Wanted: the nozzle that turns compressed air into the driving jet of a small ejector. Three work in parallel in each gripper, 600 a year.
- Supply 4 to 7 bar. Each may use at most 100 l/min of free air at 5 bar, and the jet blows into a vacuum of some 400 mbar.
- z = 0 lies 0.5 mm in front of the valve block. The block's socket is Ø11 and reaches back to z -7.5.
- From z -0.5 on, the nozzle lies in a Ø16 bore.
- The ejector's tube, bore Ø12, begins at z 5; the nozzle must hold in it by itself. The space between two legs of the next piece, Ø9, begins at z 9.2.
- The next nozzle's mouth is at z 16. Air is drawn in round the jet from z 9.5.
- Supply, suction room and outside must be sealed from one another with O-rings of 1.5 mm cord.

The air limit sets the throat. At 1.3 mm, choked flow is 1.33 mm² x 6 bar absolute x 11.8 = 94 l/min in the ideal case; a real throat behind a cone passes about 95% of that, 89 l/min. From there the bore widens to 1.8 mm over 3 mm. That area ratio of 1.9 expands 6 bar absolute to about 0.6, close to the vacuum it blows into, so little of the jet's energy is lost in shocks.

Brass C360 turns to a clean edge at such a small throat. A 6.5 mm feed bore and a 60 degree cone lead the air in.

The outside steps up and down along the axis. A Ø10.9 spigot with one O-ring enters the block, and a Ø15.9 collar with another seals the bore. A plug of 12.06 mm presses into the tube. Each gland is 1.25 mm deep and squeezes its ring by a sixth.

The tip tapers from 8 to 3.4 mm and ends at z 15, which leaves the drawn air a free way round it.

The part in FreeCAD (millimetres):

```python
"""Drive nozzle."""

import math
import FreeCAD as App
import Part
from FreeCAD import Vector

GLAND_W = 2
GLAND_DEPTH = 1.25
LEAD_IN, EDGE = 0.5, 0.3
TIGHT = 0.06
EJECTOR_D = 16
EJECTOR_PLAY = 0.1
JET_D, JET_EXIT, JET_FROM, JET_TO, JET_ENTRY = 1.3, 1.8, 11.3, 12, 60  # Laval nozzle for Mach 2.2; three pass 267 l/min
SPIGOT_D = 11
SPIGOT_L = 6.5
NOZZLE_BORE = 6.5
FEED_END = JET_FROM - (NOZZLE_BORE - JET_D) / 2 / math.tan(math.radians(JET_ENTRY / 2))
NOZZLE_COLLAR, NOZZLE_PLUG, NOZZLE_TIP = 5, 9, 15
BODY_BORE = 12
SPIGOT_RING = -3.5
COLLAR_RING = 2.5


def rise(d, z, way=1, chamfer=LEAD_IN):
    """The chamfered edge at z of a diameter that runs on from there in the given way."""
    return [(d - 2 * chamfer, z), (d, z + way * chamfer)]


NOZZLE_INLET = [*rise(SPIGOT_D - EJECTOR_PLAY, -SPIGOT_L), (SPIGOT_D - EJECTOR_PLAY, 0), *rise(EJECTOR_D - EJECTOR_PLAY, 0, 1, EDGE)]
NOZZLE_JET = [(3.4, NOZZLE_TIP), (8, NOZZLE_PLUG), *rise(BODY_BORE + TIGHT, NOZZLE_PLUG, -1), (BODY_BORE + TIGHT, NOZZLE_COLLAR), *rise(EJECTOR_D - EJECTOR_PLAY, NOZZLE_COLLAR, -1, EDGE)]
LAVAL = [(JET_EXIT, NOZZLE_TIP), (JET_D, JET_TO), (JET_D, JET_FROM), (NOZZLE_BORE, FEED_END), (NOZZLE_BORE, -SPIGOT_L)]


def half_section(points, glands=(), depth=GLAND_DEPTH):
    """What is revolved about Z: points (diameter, z), less an O-ring groove for each (bore it seals in, z)."""
    def polygon(points):
        corners = [Vector(d / 2, 0, z) for d, z in points]
        return Part.Face(Part.makePolygon(corners + corners[:1]))

    section = polygon(points)
    for bore, z in glands:
        inner, outer = bore - 2 * depth, bore + 2 * depth
        low, high = z - GLAND_W / 2, z + GLAND_W / 2
        section = section.cut(polygon([(inner, low), (outer, low), (outer, high), (inner, high)]))
    return section.Faces[0]


section = half_section([*NOZZLE_INLET, *NOZZLE_JET[::-1], *LAVAL], [(SPIGOT_D, SPIGOT_RING), (EJECTOR_D, COLLAR_RING)])
nozzle = section.revolve(Vector(0, 0, 0), Vector(0, 0, 1), 360)

result = Part.makeSolid(nozzle.Shells[0])
Part.show(result)
```
